- Keeps a bottle's flip cover shut in a bag, whatever happens to its latch button. 300,000 a year.
- Datum: the axis of a 2 mm steel pin, 24.8 long, that runs across the front of the lid; the bail turns on its ends.
- Between them stands an oval housing, 19 wide and 23.8 high, centred on the pin, corners 8.2. The cover's hood continues the same oval upward.
- Parked, it hangs below the housing. Locked, it has swung 184° up over the hood and rests on a 2 mm wide land, 12.75 from the pin. On the way it must click over a crest at 13.15, and the cover's seals hold that up to 0.3 higher.
- The lid behind is a cylinder of 31.25 radius, its axis 33 behind the pin.
- Seals push the cover up with about 6 N. Worked by one finger, often wet; washed at 60 °C.

A U-shaped bow in PP does this in one moulding, with side pins for the two eyes. PP is springy enough to ride over the crest each time.

Inside it is 19.6 mm wide, 0.3 mm a side clear of the housing, and its bar is 13 mm from the pin. That is 0.25 mm more than the land, so there it carries only the seals' push, and 0.15 mm less than the crest. On the way over, it presses the cover down on its seals. Play in the eyes takes up most of that 0.15 mm, so the click comes mainly from the seals.

The band is 2.6 mm wide, which brings the outside to 24.8 mm, flush with the pin's ends. The eyes are 5 mm across with 2.25 mm holes, so it turns freely. The inner corners have the housing's 8.2 mm radius.

Its back is cut to the lid's 31.25 mm cylinder, so that it lies close when parked. The outer front edge is rounded by 0.7 mm for the finger.

The model, in CadQuery:

```python
"""Safety bail, as parked. The origin is on the lid's axis at the lid's lower edge, 33 behind the pin and 14.5 below it; the user is at -y."""

import cadquery as cq

DRAFT = 1
PLAY = 0.25
COLLAR_R = 31.25
PIVOT = cq.Vector(0, -33, 14.5)
BUTTON_PIN_D = 2
HOUSING_CORNER = 8.2
BAIL_GAP, BAIL_REACH, BAIL_BAND, BAIL_EYE = 19.6, 13, 2.6, 2.5
BAIL_HOLE = BUTTON_PIN_D + PLAY


def front(y):
    """Faces the user, level with the button pin."""
    return cq.Workplane("XZ", origin=(0, y, PIVOT.z))


def rounded(width, height, radius):
    return cq.Sketch().rect(width, height).vertices().fillet(radius)


opening = (
    front(PIVOT.y)
    .placeSketch(rounded(BAIL_GAP, 2 * BAIL_REACH, HOUSING_CORNER))
    .extrude(BAIL_EYE, both=True, taper=-DRAFT)
)

# Side view: a round eye on a straight leg, with the pin hole
profile = (
    cq.Workplane("YZ", origin=(0, PIVOT.y, PIVOT.z))
    .circle(BAIL_HOLE / 2)
    .moveTo(-BAIL_EYE, 0)
    .threePointArc((0, BAIL_EYE), (BAIL_EYE, 0))
    .lineTo(BAIL_EYE, -20)
    .lineTo(-BAIL_EYE, -20)
    .close()
    .extrude(20, both=True)
)

collar = cq.Workplane("XY").circle(COLLAR_R).extrude(20, both=True)

bail = (
    front(PIVOT.y)
    .placeSketch(
        rounded(
            BAIL_GAP + 2 * BAIL_BAND,
            2 * (BAIL_REACH + BAIL_BAND),
            HOUSING_CORNER + BAIL_BAND,
        )
    )
    .extrude(BAIL_EYE, both=True, taper=DRAFT)
    .faces("<Y")
    .edges()
    .fillet(0.7)
    .cut(opening)
    .intersect(profile)
    .cut(collar)
)

result = bail
```
